This part joins an above-knee socket to the leg below it. The datum is the flat outer end of the socket, about 70 mm across and made of 6 mm plastic; six M6 screws come down through it, evenly spaced on a 51 mm circle. Their heads lie in a 12 mm aluminium plate inside the socket, and an 11 mm aluminium spacer round each screw passes through the plastic, so that the preload goes from metal to metal. From below, on the same axis, comes a connector with 12 mm of M36 x 1.5 male thread, whose tip stands 17 mm under the datum. The fitter must be able to turn the connector to any angle, lock it with a key from the side, and free it again. At each push-off the joint carries 1,766 N and a bending moment of 247 Nm, in sweat and water. We need 200 a year.

The moment has to spread into soft plastic, so the part is a wide flange with a threaded hub under it. The flange is 68 mm across, which nearly fills the socket's end. The worst of the six screws carries 247,000 / (3 × 25.5) = 3.2 kN, and the M6 threads go right through the 5 mm flange.

The hub is 41 mm across and reaches 27 mm below the socket. It takes 10 mm of the connector's thread. A 2 mm slit behind, with one M5 screw through two lugs, draws the thread tight at any angle. The slit runs on through the flange, so that the ring can close. A 1.5 mm radius eases the corner between hub and flange.

Stainless 420, tempered to 28 HRC, stands sweat if it is rinsed and dried, and keeps a thin hub strong. The part is round apart from its lugs, so it is turned and tapped first, and the hub and lugs are then milled.

CAD program (FreeCAD, mm):

```python
"""Anchor. Z points up, and the socket's flat outer end, the datum, lies at z = 105."""

import math
import FreeCAD as App
import Part
from FreeCAD import Vector

pitches = {2: 0.4, 2.5: 0.45, 3: 0.5, 4: 0.7, 5: 0.8, 6: 1, 8: 1.25, 10: 1.5}
clearances = {2: 2.4, 2.5: 2.9, 3: 3.4, 4: 4.5, 5: 5.5, 6: 6.6, 8: 9, 10: 11}
counterbores = {4: 7.5, 5: 9}
socket_end = 105
connector_thread = (36, 1.5)
hub_d = 41
hub_z = 78
anchor_d = 68
anchor_t = 5
anchor_root_r = 1.5
anchor_screw_r = 25.5
pinch_y, lug_w, slit_w, pinch_seat = 23.5, 18, 2, 7


def sin(angle):
    return math.sin(math.radians(angle))


def cos(angle):
    return math.cos(math.radians(angle))


def drilled(shape, at, way, d, depth):
    """A flat-bottomed hole from at along way."""
    return shape.cut(Part.makeCylinder(d / 2, depth, Vector(*at), Vector(*way)))


def tapped(shape, at, way, d, depth):
    """A tapped hole from its mouth; the tap drill goes two pitches deeper than the thread."""
    shape = drilled(shape, at, way, d - pitches[d], depth + 2 * pitches[d])
    return drilled(shape, at, way, d, depth)


def lugged_ring(d, screw_y, z, width=lug_w, screw_d=5):
    """A ring with the two lugs of a pinch screw behind it."""
    r, x, top = d / 2, width / 2, screw_y + screw_d / 2 + 2
    corner_r, root_r = 2, 5.5
    root_x = x + root_r
    root_y = math.sqrt((r + root_r) ** 2 - root_x ** 2)
    root_angle = math.degrees(math.atan2(root_y, root_x))
    ring_x, ring_y = r * cos(root_angle), r * sin(root_angle)
    mid_x = root_x - root_r * cos(root_angle / 2)
    mid_y = root_y - root_r * sin(root_angle / 2)
    corner_x = x - corner_r + corner_r * cos(45)
    corner_y = top - corner_r + corner_r * sin(45)

    def arc(*points):
        return Part.Arc(*[Vector(px, py, z) for px, py in points]).toShape()

    def line(*points):
        return Part.LineSegment(*[Vector(px, py, z) for px, py in points]).toShape()

    return Part.Face(Part.Wire([
        arc((-ring_x, ring_y), (0, -r), (ring_x, ring_y)),
        arc((ring_x, ring_y), (mid_x, mid_y), (x, root_y)),
        line((x, root_y), (x, top - corner_r)),
        arc((x, top - corner_r), (corner_x, corner_y), (x - corner_r, top)),
        line((x - corner_r, top), (corner_r - x, top)),
        arc((corner_r - x, top), (-corner_x, corner_y), (-x, top - corner_r)),
        line((-x, top - corner_r), (-x, root_y)),
        arc((-x, root_y), (-mid_x, mid_y), (-ring_x, ring_y)),
    ]))


def pinch_hole(shape, y, z, d=5, seat=pinch_seat):
    shape = drilled(shape, (seat, y, z), (1, 0, 0), counterbores[d], 20)
    shape = drilled(shape, (0, y, z), (1, 0, 0), clearances[d], 20)
    return drilled(shape, (0, y, z), (-1, 0, 0), d, 20)


pinch_z = hub_z + 5.5
anchor_z = socket_end - anchor_t

piece = lugged_ring(hub_d, pinch_y, hub_z).extrude(Vector(0, 0, anchor_z - hub_z))
disc = Part.makeCylinder(anchor_d / 2, anchor_t, Vector(0, 0, anchor_z))
disc = disc.makeChamfer(0.3, [e for e in disc.Edges if isinstance(e.Curve, Part.Circle)])
piece = piece.fuse(disc).removeSplitter()

# The hub's outline where it meets the disc
root = [e for e in piece.Edges
        if all(abs(v.Z - anchor_z) < 1e-5 for v in e.Vertexes) and e.BoundBox.XLength < anchor_d - 2]
piece = piece.makeFillet(anchor_root_r, root)

# The connector's bore, with its lead-in
thread_d, thread_pitch = connector_thread
piece = drilled(piece, (0, 0, hub_z), (0, 0, 1), thread_d - thread_pitch, socket_end - hub_z)
piece = drilled(piece, (0, 0, hub_z), (0, 0, 1), thread_d, 13)
piece = piece.cut(Part.makeCone(thread_d / 2 + 0.4, thread_d / 2, 0.4, Vector(0, 0, hub_z)))

piece = piece.cut(Part.makeBox(slit_w, 40, socket_end - hub_z, Vector(-slit_w / 2, 0, hub_z)))
piece = pinch_hole(piece, pinch_y, pinch_z)
for a in range(0, 360, 60):
    at = (anchor_screw_r * cos(a), anchor_screw_r * sin(a), socket_end)
    piece = tapped(piece, at, (0, 0, -1), 6, anchor_t + anchor_root_r)

result = piece.removeSplitter()
Part.show(result)
```
